- Wear face between a tilt cylinder and the fork frame that it pushes.
- The rod's end is 40 mm in diameter and crowned to a 200 mm radius. It presses with 50 kN and is not fastened to the part.
- As the frame tilts from 2° down to 4° up, the contact point wanders up to 12 mm above and 6 mm below the middle.
- The part lies on the flat back of a steel bar, 90 mm high, whose mid-height is level with the rod's axis.
- A stop screw's head begins 68 mm to one side of the rod's axis.
- It must be replaceable with hand tools, and nothing may stand up where the rod touches.
- 200 a year, in occasional grease and dust.

A crowned end on a flat face presses on a very small spot. With 50 kN and a 200 mm radius the contact is about 8 mm across, and the peak pressure near 1,480 MPa. Ordinary structural steel would dent, so the pad is wear steel of 450 HB, 8 mm thick.

That steel comes as hard plate. Laser cutting gives the outline, and two drilled holes are all the machining.

The pad is 90 mm wide and 56 high. The contact wanders up to 12 mm, which leaves 16 to the upper edge. Sideways the pad ends 45 mm from the axis, clear of the stop screw.

Two M8 countersunk screws hold it, 32 mm each side of the middle. Their 18 mm countersinks begin 23 mm out, beyond the rod's 20 mm radius, so the rod never runs over a screw.

CAD program (FreeCAD, mm):

```python
"""Thrust pad."""

import FreeCAD as App
import Part
from FreeCAD import Vector

CLEAR = {3: 3.4, 4: 4.5, 5: 5.5, 6: 6.6, 8: 9, 10: 11, 12: 13.5, 16: 17.5}  # ISO 273, medium
THRUST_PAD, THRUST_SCREWS = (90, 56, 8), (-32, 32)


def drill(body, places, d, depth, sink):
    """Holes that enter at the places, against their z; sink is the diameter of a countersink."""
    sink_depth = (sink - d) / 2
    for place in places:
        body = body.cut(Part.makeCylinder(d / 2, depth, place - Vector(0, 0, depth)))
        body = body.cut(Part.makeCone(d / 2, sink / 2, sink_depth, place - Vector(0, 0, sink_depth)))
    return body


length, width, height = THRUST_PAD
part = Part.makeBox(length, width, height, Vector(-length / 2, -width / 2, 0))
part = part.makeFillet(5, [e for e in part.Edges if e.BoundBox.ZLength > height / 2])
part = drill(part, [Vector(x, 0, height) for x in THRUST_SCREWS], CLEAR[8], height, sink=18)

result = part
Part.show(result)
```
